This is the lower half of a 144 g toy quadcopter's body, which must take 1 m drops onto grass; 100,000 are needed a year. From the body's centre on the seam (z 0), with x along each of four arms at 45° to the nose, it meets a drive frame at x 113.1 (underside z −3, 1.3 mm dowel holes at radius 11.5 and ±95°, turning hub down to z −10.4, shaft head to −11.1, 19.6 mm gear to −9.7 and, 11.25 mm inboard, 4.1 mm pinion to −9.9), upper pieces at (40.5, 0, 2.5), (77, ±7.2, −1) and, with the frame's 1 mm ears between, (97.5, ±6.8, −3) with 1.4 mm screws from below, 3 mm leg pegs at x 34.8 and 46.2, a 32 × 8.6 mm lens at x 76 and its light board's screw at (55.5, 0, −5). With x to the nose, it carries a flight board at (±16.5, ±18, −8.5), a switch board at (−25.5, ±7.6, −5.4) and, at z −14.5, a battery tray at (±21, ±16.8) and a 1.6 mm door pin at (−26.9, 14.9). The switch's 2 mm square knob passes through the rear wall at z −2.5 and slides 1 mm to either side of the middle; the camera's plug enters the flight board from below at (7, −18.3), and a spare socket at (−1.6, −18.3) must be as easy to reach; and a cell 25 mm wide and 8.2 mm thick lies on the tray's floor at z −25.85.

One piece has to place four drives, six boards, the tray and the legs, so I mould it in ABS, which is tough enough for drops and takes thread-forming screws. The wall is 0.9 mm. The pods end 128 mm from the centre, 142 wall thicknesses, so the mould is fed in the middle; from one pod the path would double. The sprue is then drilled out, which leaves a 4.5 mm hole.

Each drive frame rests on three ledges and two screw bosses at z −3, and two 1.16 mm dowels locate it. The pod's floor has its inner face at about z −10.1, so the hub and the shaft head would rub on it; a pear-shaped opening of 10.5 mm radius clears them, and also the gear and the pinion, which would run only 0.4 and 0.2 mm above the floor.

The screw bosses are 4.9 mm across with 3.1 mm wells, which sink the heads and leave 0.9 mm under them. A flat plinth of 60 × 30.6 mm at z −14.5 takes the tray. Each pod also has a slotted foot, whose slots need four slides.

CAD program (build123d, mm):

```python
"""Lower shell."""

import math
from functools import cache
from build123d import *

ROTOR_PITCH = 160
ARM = ROTOR_PITCH / math.sqrt(2)
WALL = 0.9
STOUT_WALL = 1.1
DRAFT = 0.6  # degrees, on bosses, ribs and cored holes
PLAY = 0.1
ROTORS = [("front left", 45, 12, -1), ("front right", 315, 149, 1), ("rear right", 225, 142, -1), ("rear left", 135, 87, 1)]
ARM_ANGLES = [rotor[1] for rotor in ROTORS]
ARM_ROWS = [(9, 52, 15, 13.5), (14, 41, 15, 13.5), (19, 32, 15, 13.5), (24.7, 24.7, 14.9, 13.5), (30, 21.2, 14.6, 13.3),
            (36, 18.8, 14.2, 12.9), (44, 16.6, 13.5, 12.2), (54, 14.6, 12.6, 11.2), (66, 12.8, 11.5, 10.1),
            (80, 11.3, 10.2, 9.1), (94, 10.4, 9, 8.5), (106, 10.2, 8.3, 8.4)]
WAIST = ARM_ROWS[3][0] * math.sqrt(2)
FULLNESS = {1: 0.7, -1: 1.25}  # a ridged back and a full belly
RIB = 0.9
TABS, TAB_HEIGHT = (34, 53, 88), 2  # edge tabs that locate the upper shell and the pod cover
GILLS = [(59.5, 8.6, 5), (62.5, 8.2, 4), (65.3, 7.9, 3)]  # along, across, length
GILL_WIDTH, GILL_ANGLE = 1.1, 125
PILOT = 1.1
CLEARANCE = 1.6
HEAD_WELL = 3.1
BOSS, WELL_BOSS = 3.2, 4.9
ROOT_SCREW, ROOT_JOINT = (40.5, 0), 2.5  # under the leg
ARM_SCREW, ARM_JOINT = (77, 7.2), -1
POD_SCREW = (97.5, 6.8)
POD_R, POD_NECK_R, POD_TOP, POD_BOTTOM, POD_TAPER = 14.5, 8, 9.5, -11, 7
POD_EDGE = 2.4
OPENING_R = (10.5, 3)
FOOT_R, FOOT_TIP, FOOT_WIDTH = 12.2, -26.5, (21, 15)
FOOT_SLOTS, FOOT_SLOT_SIZE = (-16, -21), (8.5, 2)
FOOT_BACK, FOOT_LEAN = 5, 16  # the plane that blunts the foot's edges: outboard of the rotor axis at the pod's floor, degrees
LEDGE_ANGLES = (0, 95, -95)
DOWEL, DOWEL_R, DOWEL_L = 1.2, 11.5, 2  # on the two side ledges
MODULE = 0.3
PINION_TEETH = 11
GEAR_TEETH = 64
CENTRES = MODULE * (PINION_TEETH + GEAR_TEETH) / 2
FRAME_Z = (-3, -2)
FRAME_R = (11, 12.6)
LEG_ROWS = [(-81, 76, 2.9), (-66, 71.8, 3), (-52, 67, 3.1), (-40, 62.3, 3.2), (-30, 57.8, 3.2), (-20, 53.3, 3.2), (-10, 49, 3.2)]
LEG_SEAT = (31.5, -14.3)
LEG_SLOPE = 6
LEG_PEGS, LEG_PEG, LEG_PEG_L = (34.8, 46.2), 3, 6
LENS_AT, LENS_SIZE, LENS_TOP = 76, (32, 8.6, 3), -5
LIGHT_SCREW = 55.5
BOARD_T = 0.8
PLINTH_Z, PLINTH_SIZE = -14.5, (60, 30.6)
PLINTH_WINDOWS = [(-13.5, 0, 19, 20), (-19.3, 8, 7.4, 11.4), (15.5, 0, 23, 20)]  # x, y, length, width
RAIL_X, RAIL_Y, RAIL_HEIGHT, RAIL_RAMP = (-14, 26), 11.2, 2.3, 7  # 9 over the tray's floor, along the cell's edges; the cell's middle may swell to 11
SPRUE_HOLE = 4.5
TRAY_SCREW = (21, 16.8)
DOOR_HINGE = (-26.9, 14.9)
DOOR_PIN = 1.6
BOARD_Z = -8.5
BOARD_HOLE = (16.5, 18)
QUADRANTS = [(1, 1), (1, -1), (-1, -1), (-1, 1)]
BELLY_WINDOWS, BELLY_WINDOW = [(7, -18.3), (-1.6, -18.3)], (5.4, 4)
SWITCH_Z = -4.6
SWITCH_TRAVEL = 2
SWITCH_SCREW = (-25.5, 7.6)
KNOB = (5.3, 2, 2)


def tan(degrees):
    return math.tan(math.radians(degrees))


def polar(radius, degrees):
    return radius * math.cos(math.radians(degrees)), radius * math.sin(math.radians(degrees))


def both(x, y):
    return [(x, y), (x, -y)]


def post(at, root, tip, d, draft=DRAFT):
    """A boss or a cored hole along z, d across at its tip and wider toward its root."""
    way = 1 if tip > root else -1
    return Solid.make_cone(d / 2 + abs(tip - root) * tan(draft), d / 2, abs(tip - root), Plane((*tuple(at)[:2], root), z_dir=(0, 0, way)))


def dowel(at, root, tip, d, lead=0.3):
    """A post with a lead-in at its tip."""
    shoulder = tip - math.copysign(lead, tip - root)
    return post(at, root, shoulder, d).fuse(post(at, shoulder, tip, d - 2 * lead, 45))


def rib(at, root, tip, length, turn=0, thick=RIB):
    """A drafted rib along z, with its length along x before it is turned."""
    grow = 2 * abs(tip - root) * tan(DRAFT)
    with BuildPart() as blade:
        for z, more in ((root, grow), (tip, 0)):
            with BuildSketch(Plane.XY.offset(z)), Locations(at):
                Rectangle(length + more, thick + more, rotation=turn)
        loft(ruled=True)
    return blade.part


def pear(big, small, x=0):
    """The outline round a rotor axis at x and the motor inboard of it."""
    angle = 90 + math.degrees(math.asin((big - small) / CENTRES))
    (ax, ay), (bx, by) = polar(big, angle), polar(small, angle)
    with BuildSketch() as outline:
        with BuildLine():
            ThreePointArc((x + ax, -ay), (x + big, 0), (x + ax, ay))
            ThreePointArc((x + bx - CENTRES, by), (x - CENTRES - small, 0), (x + bx - CENTRES, -by))
            for side in (1, -1):
                Line((x + ax, side * ay), (x + bx - CENTRES, side * by))
        make_face()
    return outline.sketch


def four_arms(sector):
    """One arm's sector repeated round the centre."""
    first, *others = [sector.rotate(Axis.Z, angle) for angle in ARM_ANGLES]
    return first.fuse(*others)


def arm_row(x):
    """Half width, rise, drop and the outline's slope at x along the arm."""
    a, b = next((a, b) for a, b in zip(ARM_ROWS, ARM_ROWS[1:]) if x <= b[0])
    t = (x - a[0]) / (b[0] - a[0])
    return *(p + t * (q - p) for p, q in zip(a[1:], b[1:])), (b[1] - a[1]) / (b[0] - a[0])


def arm_section(x, side, inset):
    """The arm's upper (1) or lower (-1) section, inset from the skin; it starts just past the seam."""
    half, rise, drop, _ = arm_row(x)
    slope = (arm_row(max(x - 2, ARM_ROWS[0][0]))[3] + arm_row(min(x + 2, ARM_ROWS[-1][0]))[3]) / 2
    past, full = 0.3 + 0.3 * inset, FULLNESS[side]
    half, high = half - inset * math.hypot(1, slope), (rise if side > 0 else drop) - 1.02 * inset + past
    points = [(half, 0), (0.97 * half, full * high), (0, (8 - 4 * full) / 3 * high), (-0.97 * half, full * high), (-half, 0)]
    with BuildSketch(Plane.YZ.offset(x)) as section:
        with BuildLine():
            curve = Bezier(*[(y, side * (z - past)) for y, z in points])
            Line(curve @ 1, curve @ 0)
        make_face()
    return section.sketch


@cache
def arm_body(side, inset=0.0):
    """Half an arm, lofted and mitred to its quarter of the X."""
    with BuildPart() as arm:
        loft([arm_section(row[0], side, inset) for row in ARM_ROWS])
        for way in (1, -1):
            split(bisect_by=Plane((0, 0, 0), z_dir=(1, way, 0)))
    return arm.part


@cache
def pod_body(side, inset=0.0):
    """Half a pod at the arm's end."""
    past, high = 0.6 + 0.3 * inset, (POD_TOP if side > 0 else -POD_BOTTOM) - inset
    grow = past * tan(POD_TAPER) - inset
    with BuildPart() as pod:
        with BuildSketch(Plane.XY.offset(-past)):
            add(pear(POD_R + grow, POD_NECK_R + grow, ARM))
        extrude(amount=high + past, taper=POD_TAPER)
        fillet(pod.edges().group_by(Axis.Z)[-1], POD_EDGE - inset)
    return pod.part if side > 0 else pod.part.mirror(Plane.XY)


def plinth_body(inset=0.0):
    """The flat under the belly that takes the battery tray."""
    with BuildPart() as plinth:
        with BuildSketch(Plane.XY.offset(PLINTH_Z + inset)):
            RectangleRounded(PLINTH_SIZE[0] - 2 * inset, PLINTH_SIZE[1] - 2 * inset, 2.5 - inset)
        extrude(amount=9, taper=-1.5)
    return plinth.part


def shell_screws():
    """Each screw of one arm: where it stands, and the height at which the lower boss ends."""
    return [(ROOT_SCREW, ROOT_JOINT), *[(at, ARM_JOINT) for at in both(*ARM_SCREW)], *[(at, FRAME_Z[0]) for at in both(*POD_SCREW)]]


def dowel_places():
    return [polar(DOWEL_R, angle) for angle in LEDGE_ANGLES[1:]]


def leg_seat():
    return Plane((LEG_SEAT[0], 0, LEG_SEAT[1]), x_dir=(1, 0, tan(LEG_SLOPE)), z_dir=(-tan(LEG_SLOPE), 0, 1))


def peg_top(x):
    return LEG_SEAT[1] + (x - LEG_SEAT[0]) * tan(LEG_SLOPE) + LEG_PEG_L


def lens_plug(grow=0.0):
    """The drafted outline of the lens."""
    length, width, corner = LENS_SIZE
    with BuildPart() as plug:
        with BuildSketch(Plane.XY.offset(LENS_TOP)), Locations((LENS_AT, 0)):
            RectangleRounded(length + 2 * grow, width + 2 * grow, corner + grow)
        extrude(amount=-7, taper=1.5)
    return plug.part


def foot_slot_cutter():
    with BuildPart() as slots:
        with BuildSketch(Plane.YZ.offset(ARM + 8)), Locations([(0, z) for z in FOOT_SLOTS]):
            SlotOverall(*FOOT_SLOT_SIZE)
        extrude(amount=8)
    return slots.part


def pod_foot():
    """The curved bumper under the pod's outer end."""
    root = POD_BOTTOM + 1.5
    with BuildPart() as foot:
        with BuildSketch(Plane.YZ.offset(ARM)) as face:
            Polygon((-FOOT_WIDTH[0] / 2, root), (-FOOT_WIDTH[1] / 2, FOOT_TIP), (FOOT_WIDTH[1] / 2, FOOT_TIP), (FOOT_WIDTH[0] / 2, root), align=None)
            fillet(face.vertices().group_by(Axis.Y)[0], 4)
        extrude(amount=POD_R)
        add(post((ARM, 0), root + 1, FOOT_TIP - 1, 2 * FOOT_R - 0.3, 1), mode=Mode.INTERSECT)
        add(post((ARM, 0), FOOT_TIP - 1, root + 1, 2 * OPENING_R[0] + 0.3, 1), mode=Mode.SUBTRACT)
        split(bisect_by=Plane((ARM + FOOT_BACK, 0, POD_BOTTOM), z_dir=(1, 0, tan(FOOT_LEAN))))
        add(foot_slot_cutter(), mode=Mode.SUBTRACT)
    return foot.part


@cache
def lower_arm():
    """A quarter of the lower shell: arm, pod, leg seat and all that stands in them."""
    with BuildPart() as tabs:  # they follow the wall above, which leans in and so leads onto them
        add([rib(at, -0.3, TAB_HEIGHT, 2.4, 90, RIB - 0.08) for x in TABS for at in both(x, arm_row(x)[0] - 1.6)])
        add(arm_body(1, WALL + PLAY), mode=Mode.INTERSECT)
    with BuildPart() as inner:  # bosses, sockets, ledges and dowels
        add([post(at, PLINTH_Z, joint, WELL_BOSS) for at, joint in shell_screws()])
        add([post((x, 0), PLINTH_Z, peg_top(x), LEG_PEG + 2 * STOUT_WALL - 0.1) for x in LEG_PEGS])
        add(post((LIGHT_SCREW, 0), PLINTH_Z, LENS_TOP, BOSS))
        add([rib((LENS_AT + way * (LENS_SIZE[0] / 2 + 1), 0), PLINTH_Z, LENS_TOP - WALL, 4, 90, 1.4) for way in (1, -1)])
        add([rib(Vector(ARM, 0) + polar(FRAME_R[0] + 2, angle), POD_BOTTOM, FRAME_Z[0], 3.6, angle) for angle in LEDGE_ANGLES])
        for x, y in dowel_places():
            add([post((ARM + x, y), POD_BOTTOM, FRAME_Z[0], DOWEL + 0.5), dowel((ARM + x, y), FRAME_Z[0], FRAME_Z[0] + DOWEL_L, DOWEL - 0.04)])
        add([rib(at, PLINTH_Z, 0, 3.6, 90) for x in TABS for at in both(x, arm_row(x)[0] - 1.2)])
        above = Solid.make_box(20, 10, 5, Plane((ROOT_SCREW[0] - 10, -5, -1)))
        add(arm_body(-1, WALL / 2) + [pod_body(-1, WALL / 2), above], mode=Mode.INTERSECT)
        add(tabs.part)
    with BuildPart() as pad:
        with BuildSketch(leg_seat()), Locations((9.5, 0)):
            RectangleRounded(19, 2 * LEG_ROWS[-1][2] + 0.6, 2.5)
        extrude(amount=1.8, dir=(0, 0, 1))
    with BuildPart() as openings:
        add([post(at, PLINTH_Z - 1, joint - WALL, HEAD_WELL) for at, joint in shell_screws()])
        add([post(at, joint - 2 * WALL, joint + WALL, CLEARANCE) for at, joint in shell_screws()])
        add([post((x, 0), PLINTH_Z - 1, peg_top(x) + 0.5, LEG_PEG + PLAY / 2, 1) for x in LEG_PEGS])
        add([post((LIGHT_SCREW, 0), LENS_TOP, LENS_TOP - 4.4, PILOT - 0.1), lens_plug(PLAY)])
        with BuildSketch(Plane.XY.offset(POD_BOTTOM)):
            add(pear(*OPENING_R, ARM))
        extrude(amount=2)
        with BuildSketch(Plane.XY.offset(PLINTH_Z)):
            for x, y, length in GILLS:
                for way in (1, -1):
                    with Locations((x, way * y)):
                        SlotOverall(length, GILL_WIDTH, rotation=way * GILL_ANGLE)
        extrude(amount=12)
    with BuildPart() as arm:
        add([arm_body(-1), pod_body(-1), pad.part, pod_foot()])
        add([arm_body(-1, WALL), pod_body(-1, WALL + 0.01)], mode=Mode.SUBTRACT)
        split(bisect_by=Plane.XY, keep=Keep.BOTTOM)
        add(inner.part)
        add(openings.part, mode=Mode.SUBTRACT)
    return arm.part


def tray_screw_places():
    return [(sx * TRAY_SCREW[0], sy * TRAY_SCREW[1]) for sx, sy in QUADRANTS]


@cache
def make_lower_shell():
    posts = [((sx * BOARD_HOLE[0], sy * BOARD_HOLE[1]), PLINTH_Z + 1.6, BOARD_Z) for sx, sy in QUADRANTS]
    posts += [(at, PLINTH_Z + WALL / 2, SWITCH_Z - BOARD_T) for at in both(*SWITCH_SCREW)]
    with BuildPart() as plinth:
        add(plinth_body())
        add([arm_body(-1, WALL / 2).rotate(Axis.Z, angle) for angle in ARM_ANGLES], mode=Mode.SUBTRACT)
    with BuildPart() as openings:
        add([post(at, PLINTH_Z, PLINTH_Z + 4.2, PILOT - 0.05) for at in tray_screw_places()])
        add([post(at, top, top - 3.9, PILOT - 0.1) for at, _, top in posts])
        add(post(DOOR_HINGE, PLINTH_Z, PLINTH_Z + 2.2, DOOR_PIN + 2 * PLAY))
        with BuildSketch(Plane.XY.offset(PLINTH_Z)):
            for x, y, length, width in PLINTH_WINDOWS:
                with Locations((x, y)):
                    RectangleRounded(length, width, 1.5)
            Circle(SPRUE_HOLE / 2)
            with Locations(BELLY_WINDOWS):
                RectangleRounded(*BELLY_WINDOW, 0.4)
        extrude(amount=4)
        add(rib((-WAIST, 0), 1, SWITCH_Z + 0.8, 5, 0, KNOB[1] + SWITCH_TRAVEL + 0.8))  # the knob's notch
    with BuildPart() as shell:
        add([four_arms(lower_arm()), plinth.part])
        add(plinth_body(WALL), mode=Mode.SUBTRACT)
        add([post(at, PLINTH_Z + 1.5, z, BOSS) for at in tray_screw_places() for z in (PLINTH_Z, PLINTH_Z + 5.2)] + [post(*place, BOSS) for place in posts])
        add([post(DOOR_HINGE, PLINTH_Z + 1.5, z, DOOR_PIN + 2) for z in (PLINTH_Z, PLINTH_Z + 3.2)])
        add(openings.part, mode=Mode.SUBTRACT)
        for y in (RAIL_Y, -RAIL_Y):
            with BuildSketch(Plane.XZ.offset(y)):
                low, high = PLINTH_Z - RAIL_HEIGHT, PLINTH_Z + WALL / 2
                Polygon((RAIL_X[0], high), (RAIL_X[0], PLINTH_Z), (RAIL_X[0] + RAIL_RAMP, low), (RAIL_X[1], low), (RAIL_X[1], high), align=None)
            extrude(amount=RIB / 2, both=True)
    return shell.part


result = make_lower_shell()
```
